Inside a drone's motor, two 6001 bearings (12 × 28 × 8 mm) sit in one 27.98 mm bore with their facing sides 14.5 mm apart, and this part keeps their outer rings at that distance. A lip with a 24.5 mm opening backs the far side of the upper bearing, and a 15.5 mm sleeve, also 14.5 mm long, turns with the shaft through the middle; the shaft's screw clamps the two inner rings against its ends. The propeller's thrust, up to 216 N along the shaft, may pass through the part; it stands still, behind sealed bearings, and 1,200 are required each year.

The part must press on the outer rings alone and slide into the bearing bore by hand. A plain ring does that.

- **Outside:** 27.9 mm, which leaves 0.08 mm of play in the bore. The bearings locate themselves there, so the ring needs no fit.
- **Bore:** 24.5 mm, the same as the lip beyond the upper bearing. Both sides of that outer ring are then backed over the same width, and the turning sleeve has 4.5 mm of air all round.
- **Length:** 14.5 mm. This is the size that matters, with both faces square. It must match the sleeve's length within 0.02 mm, or the screw's pull goes through the balls.
- **Edges:** 0.3 mm chamfers, which keep burrs off the bearings' faces.

After the chamfers each end face has 90 mm², so the full 216 N presses at only 2.4 MPa. Aluminium 6061-T6 is ample and light, and the ring is turned from bar.

CAD program (OpenSCAD, mm):

```openscad
// Bearing spacer.

$fn = 96;

TOWER_LIP_D = 24.5;
BEARING_D = 28;
BEARING_W = 8;
BEARING_Z = [51.5, 74];
BEARING_SPACER = [BEARING_D - 0.1, TOWER_LIP_D, BEARING_Z[1] - BEARING_Z[0] - BEARING_W];  // outside, bore, length
RING_CHAMFER = 0.3;

module ring(d, bore, length, edge) {
    rotate_extrude()
        polygon([
            [bore / 2 + edge, 0],
            [d / 2 - edge, 0],
            [d / 2, edge],
            [d / 2, length - edge],
            [d / 2 - edge, length],
            [bore / 2 + edge, length],
            [bore / 2, length - edge],
            [bore / 2, edge]
        ]);
}

ring(BEARING_SPACER[0], BEARING_SPACER[1], BEARING_SPACER[2], RING_CHAMFER);
```
